A horizontal tube, 50 mm across, carries both legs of a suspended walking robot and is clamped to its back plate at two places; this is the fixed half of each clamp. The tube's axis lies 28 mm behind the plate, which is 10 mm thick and has countersunk M8 holes 40 mm above and below that axis. A removable cap comes from behind, with M8 clearance holes on the same two lines, in ears that reach from 0.5 to 12 mm behind the axis. Each leg can twist the tube with 150 Nm, which a 10 mm pin through tube and cap, square to the plate, must pass on. Four pieces are needed a year.

Plate screws and cap screws share the same two lines, so one tapped M8 hole on each line serves both. An M8 × 20 enters 10 mm from the plate, an M8 × 25 enters 12.5 mm from the cap, and 5 mm stay free between their tips.

The part is a milled 6061 block, 96 mm high and 26 mm wide, with half of a 50 mm bore. It ends 0.5 mm short of the tube's axis, so the halves gape by 1 mm and the screws really grip the tube.

Friction alone is not trusted with 150 Nm. The key pin passes through a 10 mm hole in the floor, which is only 3 mm thick because the tube lies so close to the plate. Over the 55 mm between floor and cap, the pin pushes with 2.7 kN. It ends at the plate, and a standard parallel pin tapers over its last 2 mm: only 1 mm of the floor would bear, at some 270 MPa, about the yield strength of 6061-T6. So the pin must be cut to 60 mm from a longer one, and its cut end, with a chamfer of no more than 0.5 mm, goes to the plate. Then 2.5 mm bear, at 109 MPa, and 6061-T6 bears it. The 80 mm between the screws turns the same moment into 1.9 kN.

The part in CadQuery (millimetres):

```python
"""Pelvis saddle. The half of a split clamp that stands on the back plate. The tube's axis is z, and the split gapes by 1 mm."""

import cadquery as cq

CLEVIS_PIN = 10
PELVIS_D, PELVIS_BACK_Y, PELVIS_CLAMP, PELVIS_CLAMP_PITCH = 50, 202, (26, 96), 80
BACK_Y = (164, 174)

(wide, long), foot = PELVIS_CLAMP, BACK_Y[1] - PELVIS_BACK_Y

result = (
    cq.Workplane("XY", origin=(0, foot, 0))
    .box(long, -0.5 - foot, wide, centered=(True, False, True))
    .copyWorkplane(cq.Workplane("XY", origin=(0, 0, wide / 2)))
    .circle(PELVIS_D / 2)
    .cutBlind(-wide)
    .copyWorkplane(cq.Workplane("XZ", origin=(0, foot, 0)))
    .pushPoints([(s * PELVIS_CLAMP_PITCH / 2, 0) for s in (-1, 1)])
    .hole(8)
    .pushPoints([(0, 0)])
    .hole(CLEVIS_PIN)
)
```
